Needed: 800 a year of the moving half of a drone arm's sideways fold hinge. x runs outwards from the pin along the straight arm; y and z start at the tube axis.
- Outer tube, 30 mm, from x = 12; bonded, with two 3 mm rivets at x = 43.5.
- Pin: vertical, 3.95 mm, at y = −13.5, through a 10 mm tongue of 3.7 mm radius.
- The fixed half butts at x = 4.5. It has a slot 8.25 mm high and 7.5 mm deep, from y = 11 outwards, to take up twist. Behind x = −5 it carries the collar's 38 mm thread, which this part must clear when folded.
- A captive collar, bored 36.4 mm, slides over the whole joint. Its rear lip, bored 33.15 mm and 7 mm long, must pull this part against the fixed half with 1,000 N. The collar is 25 mm long and holds its own O-ring, 33 × 1 mm, 1.7 mm from its rear end. Fully back, it stops against the 6.3 mm rivet heads.
- A 30.5 × 1.5 mm O-ring on this part brakes the lip when locked.
- 14.5 N m of bending when locked.
- Leads in a 10 mm sleeve pass through.

The collar needs a shoulder to pull on and a sleeve to slide on. I turn both from 6061-T6 bar in one chucking: a flange 35.8 mm across and 2 mm thick, and a 33 mm sleeve that guides the lip with 0.15 mm of play. Ears and key are then milled and the pin hole is reamed through both ears. Hard anodising resists the rubbing.

The ears stand 10.05 mm apart. They are trimmed to the flange's diameter, so the collar passes over them. An 8 mm high key enters the fixed half's slot by 7 mm and keeps twist off the pin.

The O-ring's groove lies at x = 8.5, just behind the flange. The tube's socket starts only at x = 12, so the groove is cut in thick metal and not in the 1.4 mm sleeve wall. Further back, at x = 38.65, a trough 0.1 mm deep runs round the sleeve; the collar's own O-ring rests in it when the collar is fully back. The lead bore is 14 mm, rounded at the joint and funnelled towards the tube.

The part in CadQuery (millimetres):

```python
"""Forked hinge half."""

import cadquery as cq

EDGE = 0.3  # edge break
LEAD_IN = 0.5
PIN_OFFSET = 13.5
SLEEVE_D = 33
SOCKET_BORE = 30.2  # for 30 mm tube, which goes in buttered with epoxy: a bond line of 0.1 to 0.15 on bare, abraded metal
WIRE_BORE, WIRE_EDGE_R, WIRE_FUNNEL = 14, 2, 5  # passes two 12 AWG leads and a signal pair in a 10 mm sleeve; rounded where they bend
JOINT_FACE = 4.5
THREAD_D = 38
KNUCKLE_R = 3.7
FORK_GAP = 10.05
FORK_H = 15
FLANGE_LEAD_ARC = 270
KEY_T, KEY_W, KEY_L, KEY_Y, KEY_R = 2, 8, 7, 14.3, 0.5
FLANGE_D, FLANGE_T = 35.8, 2
FLANGE_BACK = JOINT_FACE + FLANGE_T
OUTER_SLEEVE_END, OUTER_RIVET_X = 48, 43.5
OUTER_TUBE_START = 12
EARS = ((FORK_GAP / 2, FORK_H / 2), (-FORK_H / 2, -FORK_GAP / 2))  # underside and top of each
PIN_HOLE_D = 4
RIVET_HOLE_D = 3.1
RIVET_HEAD_D = 6.3
COLLAR_L = 25
ORING_X = COLLAR_L - 1.7
PARK_D, PARK_W, PARK_RAMP = 32.8, 1, 0.7  # a trough in the sleeve, where the collar's own O-ring rests with the collar fully back
LOCK_GROOVE_D = 30.7
LOCK_GROOVE_W = 2
LOCK_RING_X = 8.5
COLLAR_PARKED = OUTER_RIVET_X - RIVET_HEAD_D / 2 - COLLAR_L
PARK_X = COLLAR_PARKED + ORING_X

sleeve, flange, socket, bore = SLEEVE_D / 2, FLANGE_D / 2, SOCKET_BORE / 2, WIRE_BORE / 2

half = (
    cq.Workplane("XY")
    .polyline([
        (JOINT_FACE + WIRE_EDGE_R, bore),
        (OUTER_TUBE_START - WIRE_FUNNEL, bore),
        (OUTER_TUBE_START, bore + WIRE_FUNNEL),
        (OUTER_TUBE_START, socket),
        (OUTER_SLEEVE_END - LEAD_IN, socket),
        (OUTER_SLEEVE_END, socket + LEAD_IN),
        (OUTER_SLEEVE_END, sleeve - LEAD_IN),
        (OUTER_SLEEVE_END - 2 * LEAD_IN, sleeve),
        # parking trough
        (PARK_X + PARK_W / 2 + PARK_RAMP, sleeve),
        (PARK_X + PARK_W / 2, PARK_D / 2),
        (PARK_X - PARK_W / 2, PARK_D / 2),
        (PARK_X - PARK_W / 2 - PARK_RAMP, sleeve),
        # groove for the lock ring
        (LOCK_RING_X + LOCK_GROOVE_W / 2, sleeve),
        (LOCK_RING_X + LOCK_GROOVE_W / 2, LOCK_GROOVE_D / 2),
        (LOCK_RING_X - LOCK_GROOVE_W / 2, LOCK_GROOVE_D / 2),
        (LOCK_RING_X - LOCK_GROOVE_W / 2, sleeve),
        (FLANGE_BACK, sleeve),
        (FLANGE_BACK, flange - EDGE),
        (FLANGE_BACK - EDGE, flange),
        (JOINT_FACE, flange),
    ])
    .lineTo(JOINT_FACE, bore + WIRE_EDGE_R)
    .tangentArcPoint((WIRE_EDGE_R, -WIRE_EDGE_R))
    .close()
    .revolve(360, (0, 0, 0), (1, 0, 0))
)

# the ears stay within the flange, so that the collar passes
envelope = cq.Workplane("YZ").circle(flange).extrude(OUTER_SLEEVE_END, both=True)
for underside, top in EARS:
    ear = (
        cq.Workplane("XY", origin=(0, -PIN_OFFSET, underside))
        .moveTo(JOINT_FACE, -KNUCKLE_R)
        .lineTo(0, -KNUCKLE_R)
        .threePointArc((-KNUCKLE_R, 0), (0, KNUCKLE_R))
        .lineTo(JOINT_FACE, KNUCKLE_R)
        .close()
        .extrude(top - underside)
    )
    half = half.union(ear.intersect(envelope))

# flat that clears the thread when folded
half = half.cut(
    cq.Workplane("XY")
    .box(THREAD_D, THREAD_D, THREAD_D)
    .translate((0, -PIN_OFFSET - KNUCKLE_R - THREAD_D / 2, 0))
)

# the flange's front edge, up to the ears
half = half.cut(
    cq.Workplane("XY")
    .polyline([
        (JOINT_FACE - EDGE, flange - 2 * EDGE),
        (JOINT_FACE + 2 * EDGE, flange + EDGE),
        (JOINT_FACE - EDGE, flange + EDGE),
    ])
    .close()
    .revolve(FLANGE_LEAD_ARC, (0, 0, 0), (1, 0, 0))
    .rotate((0, 0, 0), (1, 0, 0), -FLANGE_LEAD_ARC / 2)
)

# key
half = half.union(
    cq.Workplane("YZ", origin=(JOINT_FACE, KEY_Y, 0))
    .rect(KEY_T, KEY_W)
    .extrude(-KEY_L)
    .edges("|X")
    .fillet(KEY_R)
)

above = cq.Workplane("XY", origin=(0, 0, flange))
half = half.copyWorkplane(above).pushPoints([(0, -PIN_OFFSET)]).hole(PIN_HOLE_D)  # reamed through both ears
half = half.copyWorkplane(above).pushPoints([(OUTER_RIVET_X, 0)]).hole(RIVET_HOLE_D)

result = half
```
